This part holds the drive end of a syringe pump's lead screw and two guide rods. Datums: the deck it stands on (z = 0) and the screw's vertical plane (x = 0).

- Screw axis: z = 13. Its bearing pair is 17 mm outside and 12 mm wide, fitted from the rear and clamped by a 3 mm plate with two M3 x 10 screws at x = ±14.
- Rods: 9.49 mm, at x = ±29, z = 31, fixed here against sliding and turning.
- Deck: M5 x 16 screws from below, 3.5 mm of deck under their heads.
- At the end of travel a 12.5 mm sleeve round the screw enters the front by 3.5 mm.
- A 1.2 mm sheet cover, 77 mm wide outside and with its top at z = 42, lies over the block and screws to both sides with M3 x 6, heads 1.65 mm high, at z = 19.5. The next unit is 12 mm high, and its face is 40.25 mm from the screw's plane.

Thrust is 360 N, or 800 N in a stall, either way. Each rod brings up to 4.9 N m of bending at 360 N. Dry bench, oil, ethanol wipes. We build 1,000 a year.

Screw and rods must be parallel or the slide binds, so the bearing seat and both rod bores are milled in one set-up in a single block of 6061-T6, then anodised. The block is 74.6 mm wide, 40.8 high and 16 thick, which leaves 2.95 mm beside it for the cover and its screw heads, 2.85 mm together. The heads reach down to z = 16.65, above the next unit, so a key gets to them.

The seat is 17 mm across and 11.8 deep. The bearings stand 0.2 mm proud, so the plate clamps them and not the block. Rearward thrust goes into the plate's screws, 400 N each in a stall; forward thrust goes into a 1.5 mm shoulder. The 14 mm hole through that shoulder is 4.2 mm long and takes the 3.5 mm sleeve.

The rod bores are 9.525 mm and run right through, for the longest grip. An M4 set screw from the top locks each rod.

Two M5 threads, 14 mm deep at x = ±22, pass between the plate's screws and the side threads.

The part in CadQuery (millimetres):

```python
"""Bearing block."""

import cadquery as cq

ROD_X = 29
ROD_Z = 31
ROD_HOLE = 9.525
SCREW_Z = 13
BLOCK_BOLT_X = 22
BOLT_TAP = 14
COVER_W = 77
COVER_H = 42
COVER_T = 1.2
COVER_SCREW_Z = 19.5
BLOCK_W, BLOCK_L, BLOCK_H, BLOCK_R = COVER_W - 2 * COVER_T, 16, COVER_H - COVER_T, 1.5
BEARING_D = 17
BEARING_W = 12
BLOCK_HOLE = 14
NIP = 0.2
PLATE_SCREW_X = 14
PLATE_TAP = 8.5
COVER_TAP = 6

block = (
    cq.Workplane("XY")
    .box(BLOCK_W, BLOCK_L, BLOCK_H, centered=(True, True, False))
    .edges("|Y and >Z")
    .fillet(BLOCK_R)
)

block = (
    block.faces(">Y")
    .workplane(origin=(0, 0, SCREW_Z))
    .cboreHole(BLOCK_HOLE, BEARING_D, BEARING_W - NIP)
    .faces(">Y")
    .workplane(origin=(0, 0, SCREW_Z))
    .pushPoints([(-PLATE_SCREW_X, 0), (PLATE_SCREW_X, 0)])
    .hole(3, PLATE_TAP)
    .faces(">Y")
    .workplane(origin=(0, 0, ROD_Z))
    .pushPoints([(-ROD_X, 0), (ROD_X, 0)])
    .hole(ROD_HOLE)
)

block = (
    block.faces(">Z")
    .workplane(origin=(0, 0, 0))
    .pushPoints([(-ROD_X, 0), (ROD_X, 0)])
    .hole(4, BLOCK_H - ROD_Z)
)

for side in ("<X", ">X"):
    block = block.faces(side).workplane(origin=(0, 0, COVER_SCREW_Z)).hole(3, COVER_TAP)

block = (
    block.faces("<Z")
    .workplane(origin=(0, 0, 0))
    .pushPoints([(-BLOCK_BOLT_X, 0), (BLOCK_BOLT_X, 0)])
    .hole(5, BOLT_TAP)
)

result = block
```
